- Lifts one corner of a load-carrying drone: 53 N at 9,480 rpm from at most 1.2 N m, turning clockwise seen from above.
- 13 inch diameter (330 mm). The next propeller's axis is 362 mm away.
- It stands on a flat face 20 mm across. The motor's rim, 50.5 mm across, lies 3.5 mm lower.
- A 6 mm shaft rises 23.5 mm from that face, threaded M6 from 11 mm up. A lock nut 9.1 mm high, with a 14.2 mm flange, clamps the propeller and needs its full thread.
- The aircraft flies at 18 m/s, so the air loads each blade unevenly once a turn.
- Dust, sun, 0 to 40 °C.
- 900 a year, each to be exchanged singly without rebalancing the motor.

Three blades share the thrust at 18 N each; two would carry 27 N each. The pitch is 203 mm.

The uneven load in forward flight decides the root. Bending stress falls with the square of thickness, so the blade is 6.8 mm thick, measured upright, and 15 mm wide in plan at 16 mm radius, and thins to 1.1 mm at the tip. The extra thickness bulges on the underside. A sharp corner where the blade meets the hub can more than double the stress on the underside, where lift pulls. This corner needs a radius of at least 1.5 mm on the underside and 0.5 mm on top; its fillets have 2 mm and 0.7 mm, measured along the blade, and stay within the hub's height. They end about 0.3 mm short of the blade's edges. Where they run into blade and hub, a shallow crease is left, about 14 degrees on the underside and 24 on top; in the mould it is a ridge, to be stoned smooth before the first shot. Fatigue life is still to be tested.

Glass-filled nylon is stiff and tough, and moulding repeats the twisted blades at 900 a year where milling each would be slow. The hub is 13 mm high, so the nut gets its full thread. Nine 3 mm cores thin its thick wall, and its sides have 1 degree of draft. Toward the hub the blade's slope is held to 30 degrees and its edges to about 6 mm from mid-height, so no edge stands beyond the hub's faces or reaches the motor.

The bore is reamed to 6.03 mm after moulding, and the heavy blade is sanded for balance.

CAD program (build123d, mm):

```python
"""Propeller CW. The origin is in the middle of the hub, 6.5 mm above the motor's flat face; z is up."""

import math
from build123d import *

PROP_R, PROP_PITCH, BLADES = 165, 203, 3
HUB_D, HUB_H, HUB_BORE, HUB_CORE_D, HUB_CORE_R, HUB_DRAFT = 20, 13, 6.03, 3, 6.4, 1
BLADE_EDGE, BLADE_DROP, BLADE_STEEPEST = 0.6, 5.8, 30
BLADE_BACK = 3.2  # the back's greatest camber; a thicker section bulges on the underside
ROOT_FILLETS, FILLET_BITE = {1: 0.7, -1: 2}, 0.06  # radii on a blade's back and on its underside, where lift pulls; they sink so far into blade and hub
# the fillets lie between the first two rows
BLADE_ROWS = [(7, 13.5, 8), (12, 14.2, 7.35), (16, 15, 6.8), (26, 18.5, 5.3), (38, 24, 4.2), (52, 27.5, 3.5), (68, 28.5, 3.2), (85, 27.5, 3), (102, 25.5, 2.8),
              (118, 23, 2.6), (133, 20, 2.2), (146, 16.5, 1.8), (155, 13.5, 1.5), (161, 10.5, 1.3), (PROP_R, 5.5, 1.1)]


def polar(angle, out, across=0):
    a = math.radians(angle)
    return out * math.cos(a) - across * math.sin(a), out * math.sin(a) + across * math.cos(a)


def drill(points, d):
    with Locations(*points):
        Hole(d / 2)


def blade_rise(radius, width):
    """How far the leading edge stands over the blade's axis; the pitch is washed out toward the hub."""
    slope = min(PROP_PITCH / (2 * math.pi * radius), math.tan(math.radians(BLADE_STEEPEST)))
    return min(slope * width / 2, BLADE_DROP)


def blade_section(radius, width, thickness):
    """An aerofoil, thickest a third behind its leading edge, which lies at +y."""
    rise, camber = blade_rise(radius, width), thickness - BLADE_EDGE
    form = [(0, 0), (0.1, 0.66), (0.33, 1), (0.66, 0.66), (1, 0)]  # share of the chord, share of the thickness
    above = min(0.85 * camber, BLADE_BACK)
    back, face = ([Vector(radius, width * (0.5 - s), rise * (1 - 2 * s) + way * (BLADE_EDGE / 2 + part * t)) for s, t in form] for way, part in ((1, above), (-1, camber - above)))
    steps = [s for s, _ in form]
    return Wire([Edge.make_spline(back, parameters=steps), Edge.make_line(back[-1], face[-1]), Edge.make_spline(face, parameters=steps), Edge.make_line(face[0], back[0])])


def root_fillet(side, r):
    """A strip that rounds the corner between the hub and a blade's back (side 1) or underside (-1)."""
    inner, outer = (blade_section(*row).edges().filter_by(GeomType.BSPLINE).sort_by(Axis.Z)[max(side, 0)] for row in BLADE_ROWS[:2])
    up, centre, sections = Vector(0, 0, side), r - FILLET_BITE, []
    bend = centre - r * math.sqrt(0.5)
    for k in range(17):  # from edge to edge of the blade, just short of both
        start, end = inner @ (0.02 + 0.06 * k), outer @ (0.02 + 0.06 * k)
        out = (end - start) * (1 / (end.X - start.X))
        corner = start
        for _ in range(4):  # closes in on the hub's drafted wall
            wall = HUB_D / 2 - abs(corner.Z + side * r) * math.tan(math.radians(HUB_DRAFT))
            corner = start + out * (math.sqrt(wall ** 2 - corner.Y ** 2) - start.X)
        toe, middle, foot, inside = [corner + out * x + up * z for x, z in ((centre, -FILLET_BITE), (bend, bend), (-FILLET_BITE, centre), (-1, -0.5))]
        sections.append(Wire([Edge.make_three_point_arc(toe, middle, foot), Edge.make_line(foot, inside), Edge.make_line(inside, toe)]))
    return Solid.make_loft(sections)


def propeller_blank(turn):
    """As moulded, without its bore."""
    pieces = [Solid.make_loft([blade_section(*row) for row in BLADE_ROWS]), *(root_fillet(side, r) for side, r in ROOT_FILLETS.items())]
    if turn < 0:
        pieces = [piece.mirror(Plane.XZ) for piece in pieces]
    with BuildPart() as part:
        with BuildSketch():
            Circle(HUB_D / 2)
        extrude(amount=HUB_H / 2, both=True, taper=HUB_DRAFT)
        with PolarLocations(0, BLADES):
            for piece in pieces:
                add(piece)
        drill([polar(20 + 40 * k, HUB_CORE_R) for k in range(9)], HUB_CORE_D)
    return part.part


turn = -1

with BuildPart() as part:
    add(propeller_blank(turn))
    drill([(0, 0)], HUB_BORE)

result = part.part
```
